- Closes the battery opening under a desk toy for children from three, and carries the 46 g cell.
- Datum: the toy's underside, below the middle of the cell; x along the cell, y to the rear.
- Cell: 18.4 mm across, 68 mm long, axis 12.5 mm up. Foam presses it down from above.
- Opening: 69.3 by 19.7 mm, centred, in a 2.2 mm floor. A bay 24.5 mm wide runs back to y = 23.2, for fingers at the cell's plug.
- The base has three bored bosses at (±24, -15.6) and (0, 27.5), in pockets 7.7 mm wide. Their faces lie 3.6 mm up. Each has a recess 4.6 mm wide and 0.6 mm deep, and thread for a 2.2 mm screw starts 9 mm up.
- The underside is flat to a radius of 34.7 mm about (0, -9.5), then curves up at 12 mm radius.
- Only a tool may open it, and no screw may come loose from it.
- 50,000 a year.

The door has to fill an odd-shaped hole flush and hold a round cell, so I mould it in ABS as one 2.2 mm plate that covers cell and plug bay together. It has about 0.2 mm of gap all round. Its outside follows the curve of the base, because the rear ear and the corners reach past the flat.

Two ribs, 1.3 mm thick and 40 mm apart, are hollowed to the cell's radius. They keep it from rolling and hold it 1.1 mm off the plate.

Three ears rise to 3.6 mm and meet the bosses. Each has a 4.8 mm counterbore, 2 mm deep, which keeps the head of a 2.2 mm screw above the flat underside and leaves 1.6 mm under it. The 2.5 mm hole lets a waisted screw through. A clip on the waist, inside the door, then keeps the screw captive, and the recess in the boss takes the clip.

One end is 0.5 mm short, so that the gate's stub has room in the opening.

CAD program (build123d, mm):

```python
"""Cell door. The origin is on the toy's axis, 1 mm below its underside; the brief's datum lies at (0, 9.5, 1)."""

import functools
import math
from build123d import *

draft = 0.7
slope = math.tan(math.radians(draft))
wall = 2.2
thin = 1.6
reveal = 0.3
lip_high = 1.8
play = 0.2
gate_room = 0.7
small_clear = 2.5
foot_high = 1
body_r = 52.5
seam_z = 36
flank_r, flank_lean, heel_r = 70, 2, 12
floor_z = foot_high + wall
cell_d, cell_long, cell_y, cell_z = 18.4, 68, 9.5, 13.5
cell_saddle_x = 20
door_size, door_ear, door_ear_top = (68.8, 19.2), 7.2, 4.6
door_trim = gate_room - play  # off the gated end
door_bay_wide, door_bay_end = 24, 32.5  # room for two fingers at the cell's plug
door_screws = [(-24, -6.1), (24, -6.1), (0, 37)]
door_screw_z = door_ear_top - thin
BASE = (Align.CENTER, Align.CENTER, Align.MIN)
CUT = Mode.SUBTRACT


def level(z):
    return Plane.XY.offset(z)


def peg(root, tip, d, mode=Mode.ADD, taper=slope):
    """A boss or a cored hole, d across at its tip and wider toward its root by the draft."""
    run = Vector(tip) - Vector(root)
    with Locations(Plane(origin=root, z_dir=run)):
        if taper:
            Cone(d / 2 + run.length * taper, d / 2, run.length, align=BASE, mode=mode)
        else:
            Cylinder(d / 2, run.length, align=BASE, mode=mode)


def pin_hole(mouth, bottom, d):
    peg(mouth, bottom, d, CUT, 0)


def oblong(plane, size, corner=0, places=((0, 0),), turn=0):
    with BuildSketch(plane) as outline:
        with Locations(*places):
            RectangleRounded(*size, corner, rotation=turn) if corner else Rectangle(*size, rotation=turn)
    return outline.sketch


def grown(size, by):
    return tuple(v + 2 * by for v in size)


def polar(r, angle, centre=(0, 0)):
    return centre[0] + r * math.cos(math.radians(angle)), centre[1] + r * math.sin(math.radians(angle))


@functools.cache
def bowl(inset=0.0):
    """The toy's base as a solid, less a wall of inset; it gives the door its curved outside."""
    floor, top = foot_high + inset, seam_z + lip_high + reveal + play
    with BuildPart() as solid:
        with BuildSketch(Plane.XZ) as side:
            with Locations(polar(flank_r, 180 - flank_lean, (body_r, seam_z))):
                Circle(flank_r - inset)
            with Locations((0, floor)):
                Rectangle(flank_r, top - floor, align=Align.MIN, mode=Mode.INTERSECT)
            fillet(side.vertices().group_by(Axis.Y)[0].sort_by(Axis.X)[-1], heel_r - inset)
        revolve(axis=Axis.Z)
    return solid.part


def door_plan(plane, more=0.0, plate=True):
    """The cell door with the bay under the cell's plug and its three ears, or the ears alone."""
    with BuildSketch(plane) as plan:
        for x, y in door_screws:
            root = door_bay_end - 0.5 if y > cell_y else cell_y - door_size[1] / 2 + 0.5
            with Locations((x, (y + root) / 2)):
                SlotCenterToCenter(abs(y - root), door_ear + 2 * more, rotation=90)
        if plate:
            add(oblong(Plane.XY, grown(door_size, more), 1.5, [(0, cell_y)]))
            add(oblong(Plane.XY, grown((door_bay_wide, door_bay_end - cell_y), more), 3, [(0, (door_bay_end + cell_y) / 2)]))
    return plan.sketch


with BuildPart() as saddle:
    extrude(oblong(level(floor_z), (1.3, cell_d), 0, [(x, cell_y) for x in (-cell_saddle_x, cell_saddle_x)]), cell_z - 4.5 - floor_z, taper=draft)
    with Locations((0, cell_y, cell_z)):
        Cylinder(cell_d / 2, cell_long, rotation=(0, 90, 0), mode=CUT)
with BuildPart() as door:
    extrude(door_plan(level(foot_high)), wall)
    extrude(oblong(level(foot_high), (2 * door_trim, door_size[1]), 0, [(door_size[0] / 2, cell_y)]), wall, mode=CUT)
    add(bowl(), mode=Mode.INTERSECT)
    extrude(door_plan(level(floor_z), plate=False), door_ear_top - floor_z)
    add(saddle.part)
    for x, y in door_screws:
        pin_hole((x, y, foot_high), (x, y, door_screw_z), 4.8)
        pin_hole((x, y, foot_high), (x, y, door_ear_top), small_clear)

result = door.part
```
